- Two of these in a row carry the drive from a cable slitter's feed roller to its blade shaft, at 114 rpm and 1:1. One design must serve both places.
- The gears at either end have module 4, 20 teeth, a 20° pressure angle and a 32 mm face. All centre distances are 80 mm; the one to the blade shaft grows to 80.2 mm at both ends of that shaft's travel.
- The blade shaft can lean 1.3° in work, and 2° at rest with one end raised alone. Its gear has teeth of almost full thickness at mid-face, with flanks that fall away 0.22 mm toward each end, and this mesh needs about 0.5 mm of backlash at mid-face.
- Each idler turns on a fixed stud, on two flanged sintered bushes: bore 20 mm, outside 26.04 mm, 15 mm long including a 32 × 3 mm flange.
- The stud leaves 38.2 mm between its collar and its washer.
- Torque passed on: an estimated 28 N m.
- Weekly grease; some copper dust.
- 600 a year.

An idler passes its torque from tooth to tooth and next to none to its stud, so it needs neither key nor hub. It is a plain disc with teeth, the same from both sides, and fits either place.

The stud sets the width: 38.2 mm less two 3 mm flanges leaves 32.2 mm. A 32 mm gear matches its neighbours' faces and has 0.2 mm of float. The 26 mm bore runs straight through, so both bushes sit in line with a 0.04 mm press. Chamfers of 0.5 mm lead them in.

Twenty teeth of module 4 give the 80 mm pitch diameter. The hob is set 0.68 mm deeper than standard, which takes 0.25 mm off each flank and gives the leaning blade gear its backlash.

Each mesh carries 28 / 0.04 = 700 N along the pitch circle. Between bore and tooth root there is 21 mm of solid steel. C45 is turned, hobbed and ground in the bore, with no further work on the teeth.

CAD program (CadQuery, mm):

```python
"""Idler gear."""

import math
import cadquery as cq

EDGE = 0.5  # chamfer on both mouths of the bore
MODULE, PRESSURE_ANGLE, ROOT_FILLET = 4, 20, 2.2
PROFILE_SHIFT = -0.17  # thins each tooth by 0.5, as backlash for the leaning blade gear
GEAR_TEETH = 20
GEAR_WIDTH = 32
GEAR_D = MODULE * GEAR_TEETH
GEAR_TIP_D = GEAR_D + 2 * MODULE * (1 + PROFILE_SHIFT)
BUSH_D = 26


def cos(degrees):
    return math.cos(math.radians(degrees))


def sin(degrees):
    return math.sin(math.radians(degrees))


def tan(degrees):
    return math.tan(math.radians(degrees))


def gear_outline():
    """Involute teeth, the first one centred on +x."""
    pitch = GEAR_D / 2
    base, root, tip = pitch * cos(PRESSURE_ANGLE), pitch - (1.25 - PROFILE_SHIFT) * MODULE, GEAR_TIP_D / 2
    half_tooth = 90 / GEAR_TEETH + math.degrees(PROFILE_SHIFT * MODULE * tan(PRESSURE_ANGLE) / pitch)

    def involute(r):
        angle = math.acos(min(base / r, 1))
        return math.degrees(math.tan(angle) - angle)

    def point(r, tooth, flank):
        angle = tooth * 360 / GEAR_TEETH + flank * (half_tooth + involute(pitch) - involute(r))
        return (r * cos(angle), r * sin(angle))

    radii = [base + (tip - base) * (k / 6) ** 1.5 for k in range(7)]

    # the root fillets, as the hob leaves them: where they meet the flank and the root circle
    fillet_top = math.sqrt((root + ROOT_FILLET) ** 2 - ROOT_FILLET**2)
    fillet_turn = math.asin(ROOT_FILLET / (root + ROOT_FILLET)) / (2 * math.pi) * GEAR_TEETH  # in teeth

    outline = cq.Workplane("XY").moveTo(*point(fillet_top, 0, -1))
    for k in range(GEAR_TEETH):
        outline = (
            outline.lineTo(*point(base, k, -1))
            .spline([point(r, k, -1) for r in radii[1:]], includeCurrent=True)
            .threePointArc(point(tip, k, 0), point(tip, k, 1))
            .spline([point(r, k, 1) for r in radii[-2::-1]], includeCurrent=True)
            .lineTo(*point(fillet_top, k, 1))
            .tangentArcPoint(point(root, k + fillet_turn, 1), relative=False)
            .threePointArc(point(root, k + 0.5, 0), point(root, k + 1 - fillet_turn, -1))
            .tangentArcPoint(point(fillet_top, k + 1, -1), relative=False)
        )
    return outline.close()


gear = gear_outline().extrude(GEAR_WIDTH).faces(">Z").workplane().hole(BUSH_D)

result = (
    gear.edges()
    .filter(lambda e: e.geomType() == "CIRCLE" and abs(e.radius() - BUSH_D / 2) < 0.001)
    .chamfer(EDGE)
)
```
